- One of four feet under a hall cabinet, 40,000 a year.
- Datum: the floor, on the leg's centre line.
- Top bar: 15.875 mm square steel tube with a 1.2 mm wall, its axis 132.1 mm up. It runs from this part toward the opposite leg. The cabinet rests on its upper face, 140 mm up.
- Low rail: the same tube, 16 mm up, square to the top bar. It butts on the leg's flat side and is drawn up by an M6 × 25 bolt from the far side, with a 13.6 mm flange.
- Foot cap: a bought plug for the same size of tube, with a 2 mm sole.
- Load: up to 450 N downward, if two legs carry the full cabinet and a 150 N push from a hand; about 35 N sideways at the foot when it is slid empty.
- Wet shoes stand close by. Visible, white.

Using the top bar's own stock, 15.875 mm square with a 1.2 mm wall, gives a flush corner and fits the foot cap. The upper end is cut at 45° to meet the bar in a mitre, so no open tube end shows. The weld runs round that joint. The lower end is square and starts 2 mm up, on the cap's sole; the longer face measures 138 mm.

One 6.6 mm hole passes through both side walls 16 mm up, for the rail bolt. The bolt's flange is wider than the tube's 11.9 mm flat, so it presses near the side walls and not on the thin middle.

At the hole about 52 mm² of steel remains, and 450 N gives 9 MPa. Mild steel S235 is ample and welds well. Powder coat goes on after welding, so that the joint is covered too.

CAD program (FreeCAD, mm):

```python
"""Leg."""

import FreeCAD as App
import Part
from FreeCAD import Vector

LEG_H = 140
TUBE, TUBE_R = 15.875, 2
TUBE_WALL = 1.2
TUBE_BORE = TUBE - 2 * TUBE_WALL
RAIL_Z = 16
M6_CLEAR = 6.6
CAP_T = 2


def rounded_bar(side, radius, length, z):
    bar = Part.makeBox(side, side, length, Vector(-side / 2, -side / 2, z))
    upright = [
        e for e in bar.Edges if abs(e.tangentAt(e.FirstParameter).z) > 0.99
    ]
    return bar.makeFillet(radius, upright)


def tube(z, length):
    outer = rounded_bar(TUBE, TUBE_R, length, z)
    inner = rounded_bar(TUBE_BORE, TUBE_R - TUBE_WALL, length, z)
    return outer.cut(inner)


# 45 degree mitre at the top, highest on the -Y side
mitre = Part.Face(
    Part.makePolygon(
        [
            Vector(-TUBE, -TUBE, LEG_H + TUBE / 2),
            Vector(-TUBE, TUBE, LEG_H - 3 * TUBE / 2),
            Vector(-TUBE, TUBE, LEG_H + TUBE / 2),
            Vector(-TUBE, -TUBE, LEG_H + TUBE / 2),
        ]
    )
).extrude(Vector(2 * TUBE, 0, 0))

rail_hole = Part.makeCylinder(
    M6_CLEAR / 2, 2 * TUBE, Vector(-TUBE, 0, RAIL_Z), Vector(1, 0, 0)
)

result = tube(CAP_T, LEG_H).cut(mitre).cut(rail_hole)
Part.show(result)
```
